- A tracked robot has a suspension cage on each side. This plate closes the cage's top or bottom; one design must serve all four places (20 a year).
- Datum: x from the cage's middle, w outward from the robot's centre plane.
- It lies on a bar with an opening from x −110 to 110, outward of w 104.
- Bar fixings: M3 at (±117, 115), (±117, 145) and (0, 97).
- Guide shafts: M4 screws at (±127, 115) and (±127, 145) clamp through plate and bar. Springs load the outer two with about 130 N each.
- Side frame: its inner face is at w 155, and it moves up and down.
- Carriages on that frame pass through the plate's plane at x ±91.5. They are 27 wide and reach inward to w 143.
- The lower plates are the chassis's lowest surface, over wet rubble.

The plate is flat, so it is laser-cut from 5052 sheet, tumbled and anodised. Being symmetrical about x = 0, it can be turned over and used at top or bottom, left or right.

It measures 268 by 61 mm, from w 93 to w 154. That covers the bar's opening and all the fixings, and stops 1 mm short of the moving frame.

Two notches, 30 wide and 12 deep, let the carriages through. They leave 1.5 mm on each side and 1 mm behind.

The sheet is 2 mm thick. The bar beneath supports it at every shaft screw, so the 130 N only squeezes it, and each extra millimetre would come off the ground clearance. Holes are 4.5 mm for the shaft screws and 3.4 mm for the M3 screws. The inner corners are cut off by 8 mm and the remaining corners rounded.

The model, in build123d:

```python
"""Suspension plate."""

from build123d import *

CLEAR = {3: 3.4, 4: 4.5, 5: 5.5, 6: 6.6}
RAIL_X = 91.5
CAGE_W = 154
LID_X, LID_W, LID_T, LID_SCREW_X = 134, 93, 2, 117
LID_NOTCH = (30, 12)  # clears an upright carriage over the suspension's whole travel
WALL_W = 94
WALL_T = 6
GUIDE_X = 127
GUIDE_W = (115, 145)


def pair(x, y):
    return [(-x, y), (x, y)]


MAIN_GUIDES, SPRUNG_GUIDES = (pair(GUIDE_X, w) for w in GUIDE_W)
GUIDES = MAIN_GUIDES + SPRUNG_GUIDES
LID_HOLES = [p for w in GUIDE_W for p in pair(LID_SCREW_X, w)]
LID_MIDDLE = (0, WALL_W + WALL_T / 2)
FROM_Y = (Align.CENTER, Align.MIN)

with BuildPart() as plate:
    with BuildSketch() as flat:
        with Locations((0, LID_W)):
            Rectangle(2 * LID_X, CAGE_W - LID_W, align=FROM_Y)
        chamfer(flat.vertices().group_by(Axis.Y)[0], 8)
        with Locations(*pair(RAIL_X, CAGE_W)):  # the upright rails and their carriages pass here
            Rectangle(LID_NOTCH[0], 2 * LID_NOTCH[1], mode=Mode.SUBTRACT)
        fillet(flat.vertices(), 2)
        with Locations(*GUIDES):
            Circle(CLEAR[4] / 2, mode=Mode.SUBTRACT)
        with Locations(*LID_HOLES, LID_MIDDLE):
            Circle(CLEAR[3] / 2, mode=Mode.SUBTRACT)
    extrude(amount=LID_T)

result = plate.part
```
